This part carries a servo motor on its machine and holds the front bearing. We need 6,000 a year. Datum: mounting face z = 0, stator toward minus z, on the shaft axis.

- Machine: 114.3 H7 register, 4 deep; four M12 bolts on a 200 circle at 45°; 180 square bay.
- Stator: octagon 172 across flats, face at z = -46. Winding ends reach z = -22 between radii 57 and 75.
- On a 172 circle: four M8 tie bolts at 67.5° and every 90°, ending at z = -12, 7.5 kN each; two 5 mm pins at 22.5° and 202.5°, 10 proud of the stator.
- Steel bearing sleeve: 98.1 +0.035/0 diameter, z = -38 to -7.3, with a 103 rim to -4.8.
- Shaft seal: 106 x 8, outer face at z = 3.2.
- Rotor face: z = -40.

The bearing puts 5.9 kN radially at z = -23.5; peak torque is 66 N m. Expect coolant splash and 100 °C.

The bracket must take bearing load to four outlying bolts while leaving a ring-shaped room for the winding. I cast it in A356 in a gravity die, which suits the thick flange, heat-treat it to T6, so that the hub bears the tight sleeve, then machine and paint it. The mounting face, the pilot and the bores stay bare, as paint would spoil their fits.

The flange is 174 mm square and 11 mm thick, with 17 mm ears at the bolts. The outer wall is 4.5 mm at the stator and thickens toward the flange with the draft. Inside, a hub of up to 54 mm radius holds the sleeve and stays 3 mm clear of the winding. Eight ribs stiffen the 6 mm web between hub and wall; they end at z = -17, 5 mm short of the winding.

The sleeve's bore is 98 M7, so the fit is at least 0.10 mm tight and survives the aluminium's growth when hot. Pilot and bore are turned from the same side. The tie-bolt threads run from z = -26 to the mounting face, so each bolt holds 14 mm, or 1.75 diameters. The mounting holes are 13.5 mm.

The part in CadQuery (millimetres):

```python
"""Front bracket."""

import math
import cadquery as cq

FLATS = 172  # the eight-sided stack, across flats
FRONT_LENGTH = 46
POUR_STOCK = 1.2
LEAD_IN = 0.5
EDGE_BREAK = 0.3  # on the brackets' cut edges that a hand meets
SKIN_DRAFT, CORE_DRAFT = 0.8, 1.8
TIE_R = 86
TIE_ANGLE = 67.5
PIN_ANGLE = 22.5
PIN_D = 5
PIN_DEPTH = 12
CLEAR = {3: 3.4, 4: 4.5, 5: 5.5, 8: 9}  # clearance holes, ISO 273 medium
FLANGE, FLANGE_THICK, FLANGE_CORNER = 174, 11, 15
LAND, LAND_THICK = 172.4, 4  # the narrower rim behind the machined face
EAR_R, EAR_THICK, EAR_BLEND = 15.8, 17, 4
MOUNT_R, MOUNT_D = 100, 13.5  # for four M12 bolts
PILOT_D, PILOT_HIGH = 114.3, 3.2  # fits the machine's 114.3 H7 register
TIE_THREAD, TIE_MOUTH = 26, 10.5
WALL, WEB, BOSS_R = 4.5, 6, 7.5
HUB_R, RIB_THICK, RIB_HIGH = 54, 4, 11
SEAL_D = 106
SEAL_WIDE = 8
SEAL_AT = PILOT_HIGH - SEAL_WIDE
FRONT_BEARING_AT = -35
FRONT_SLEEVE_D = 98
RIM_THICK = 2.5
RIM_AT = SEAL_AT - RIM_THICK
LIP_THICK = 3
HUB_END = FRONT_BEARING_AT - LIP_THICK


def polar(r, angle):
    return r * math.cos(math.radians(angle)), r * math.sin(math.radians(angle))


def circle_of(r, count, start=0):
    return [polar(r, start + 360 * k / count) for k in range(count)]


def slope(angle):
    return math.tan(math.radians(angle))


def level(z):
    return cq.Workplane("XY", origin=(0, 0, z))


def outline(corners):
    """A polygon of corners (x, y) or (x, y, radius)."""
    points = [c[:2] for c in corners]
    sketch = cq.Sketch().polygon([*points, points[0]])
    for x, y, radius in (c for c in corners if len(c) == 3):
        sketch = sketch.reset().vertices(cq.selectors.NearestToPointSelector((x, y, 0))).fillet(radius)
    return sketch.reset()


def section(corners):
    """Half the section of a round piece, as corners (r, z)."""
    return cq.Workplane("XZ").placeSketch(outline(corners))


def octagon(flats, radius=0):
    corners = circle_of(flats / 2 / math.cos(math.radians(22.5)), 8, 22.5)
    return [(*c, radius) for c in corners] if radius else corners


def rounded_square(size, radius):
    return cq.Sketch().rect(size, size).vertices().fillet(radius).reset()


def taper_pin(points, start, end, r_start, r_end):
    """Drafted round pins along z, one at each point."""
    pin = cq.Solid.makeCone(r_start, r_end, abs(end - start), cq.Vector(0, 0, 0), cq.Vector(0, 0, math.copysign(1, end - start)))
    return level(start).pushPoints(points).eachpoint(lambda loc: pin.moved(loc), True)


TIES = circle_of(TIE_R, 4, TIE_ANGLE)
PINS = circle_of(TIE_R, 2, PIN_ANGLE)
MOUNTS = circle_of(MOUNT_R, 4, 45)


def bracket_bay():
    """The mouth of a bracket's hollow, round the end turns"""
    return (
        outline(octagon(FLATS - 2 * WALL))
        .parray(TIE_R, TIE_ANGLE, 360, 4).circle(BOSS_R, mode="s").reset()
        .parray(TIE_R, PIN_ANGLE, 360, 2).circle(BOSS_R, mode="s").reset()
        .clean()
        .vertices().fillet(4).reset()
    )


FRONT_SEAT_R = FRONT_SLEEVE_D / 2
FRONT_BORE = [(SEAL_D / 2 + LEAD_IN, PILOT_HIGH), (SEAL_D / 2, PILOT_HIGH - 2 * LEAD_IN), (SEAL_D / 2, RIM_AT),
              (FRONT_SEAT_R + LEAD_IN, RIM_AT), (FRONT_SEAT_R, RIM_AT - LEAD_IN), (FRONT_SEAT_R, HUB_END - 1)]
FRONT_PILOT = [(PILOT_D / 2 - LEAD_IN, PILOT_HIGH), (PILOT_D / 2, PILOT_HIGH - LEAD_IN), (PILOT_D / 2, 0)]
FRONT_CORE_PIN = 18  # depth of the cored lead for the tie bolts' threads


def front_room():
    room = (
        level(-FRONT_LENGTH - POUR_STOCK)
        .placeSketch(bracket_bay())
        .extrude(FRONT_LENGTH + POUR_STOCK - WEB, taper=CORE_DRAFT)
        .faces(">Z").edges().fillet(1.5)
    )
    seal_wall = SEAL_D / 2 + WALL
    hub = section([(0, 0), (0, HUB_END), (HUB_R - 0.9, HUB_END, 1.5), (HUB_R, RIM_AT - WALL, 1.5),
                   (seal_wall, RIM_AT - WALL, 1.5), (seal_wall + 0.5, 0)]).revolve(360, (0, 0), (0, 1))
    ribs = (
        level(-WEB)
        .polarArray(TIE_R - 20, PIN_ANGLE, 360, 8)
        .rect(44, RIB_THICK + 1)
        .extrude(-RIB_HIGH, taper=3)
    )
    return room.cut(hub).cut(ribs)


def front_body():
    return (
        level(-WEB)
        .placeSketch(outline(octagon(FLATS + 2 * (FRONT_LENGTH - WEB) * slope(SKIN_DRAFT), 2)))
        .extrude(-(FRONT_LENGTH + POUR_STOCK - WEB), taper=SKIN_DRAFT)
    )


def front_flange():
    """The plate and its four ears, which blend into it and into the body."""
    ears = (
        level(-FLANGE_THICK)
        .polarArray(MOUNT_R - 10, 45, 360, 4)
        .slot2D(20 + 2 * EAR_R, 2 * EAR_R)
        .extrude(FLANGE_THICK - EAR_THICK, taper=4)
        .faces("<Z").edges().fillet(1.5)
    )
    plate = level(-LAND_THICK).circle(FLANGE).extrude(LAND_THICK - FLANGE_THICK)
    reach = MOUNT_R + 2 * EAR_R
    foot = cq.selectors.BoxSelector((-reach, -reach, -FLANGE_THICK - 0.1), (reach, reach, -FLANGE_THICK + 0.1), boundingbox=True)
    trim = (
        level(-LAND_THICK)
        .placeSketch(rounded_square(FLANGE, FLANGE_CORNER))
        .extrude(LAND_THICK - EAR_THICK - 1, taper=2)
    )
    return ears.union(front_body()).union(plate).edges(foot).fillet(EAR_BLEND).intersect(trim)


def front_casting():
    land = (
        level(-LAND_THICK)
        .placeSketch(rounded_square(LAND, FLANGE_CORNER - 1))
        .extrude(LAND_THICK + POUR_STOCK, taper=3)
    )
    seal, seat = SEAL_D / 2 - POUR_STOCK, FRONT_SEAT_R - POUR_STOCK
    bore = section([(0, PILOT_HIGH + POUR_STOCK), (seal, PILOT_HIGH + POUR_STOCK), (seal - 0.6, RIM_AT + POUR_STOCK), (seat, RIM_AT + POUR_STOCK),
                    (seat - 1, HUB_END), (0, HUB_END)]).revolve(360, (0, 0), (0, 1))
    casting = (
        front_flange()
        .union(front_body())
        .union(land)
        .union(taper_pin(TIES, -LAND_THICK, POUR_STOCK, BOSS_R, BOSS_R - 0.2))  # the rim swells at the tie bolts
        .union(taper_pin([(0, 0)], POUR_STOCK, PILOT_HIGH + POUR_STOCK, PILOT_D / 2 + POUR_STOCK + 0.2, PILOT_D / 2 + POUR_STOCK))
        .cut(front_room())
        .cut(bore)
    )
    for cored in (taper_pin(MOUNTS, POUR_STOCK, -LAND_THICK, 5.5, 5.1), taper_pin(MOUNTS, -EAR_THICK, -LAND_THICK, 5.7, 5.1),
                  taper_pin(TIES, POUR_STOCK, -FRONT_CORE_PIN, 3.2, 2.5), taper_pin(TIES, -FRONT_LENGTH - POUR_STOCK, -TIE_THREAD - 1, 4.2, 3.5)):
        casting = casting.cut(cored)
    return casting


bracket = (
    front_casting()
    .cut(level(-FRONT_LENGTH).rect(2 * FLANGE, 2 * FLANGE).extrude(-2 * POUR_STOCK))
    .cut(section([(0, 10), (0, HUB_END - 1), *FRONT_BORE[::-1], *FRONT_PILOT, (FLANGE, 0), (FLANGE, 10)]).revolve(360, (0, 0), (0, 1)))
)
rim = bracket.faces("|Z").faces(">Z[-2]").val().outerWire()
bracket = bracket.newObject(rim.Edges()).chamfer(EDGE_BREAK)
for side in (cq.Plane.XY(), cq.Plane((0, 0, -EAR_THICK), (1, 0, 0), (0, 0, -1))):
    bracket = (
        bracket.copyWorkplane(cq.Workplane(side))
        .pushPoints(MOUNTS)
        .cskHole(MOUNT_D, MOUNT_D + 2 * EDGE_BREAK, 90, depth=EAR_THICK)
    )
bracket = bracket.copyWorkplane(level(0)).pushPoints(TIES).cskHole(8, TIE_MOUTH, 90)  # M8
bracket = (
    bracket
    .cut(level(-FRONT_LENGTH).pushPoints(TIES).circle(CLEAR[8] / 2).extrude(FRONT_LENGTH - TIE_THREAD))
    .cut(level(-FRONT_LENGTH).pushPoints(PINS).circle(PIN_D / 2).extrude(PIN_DEPTH))
)

result = bracket
```
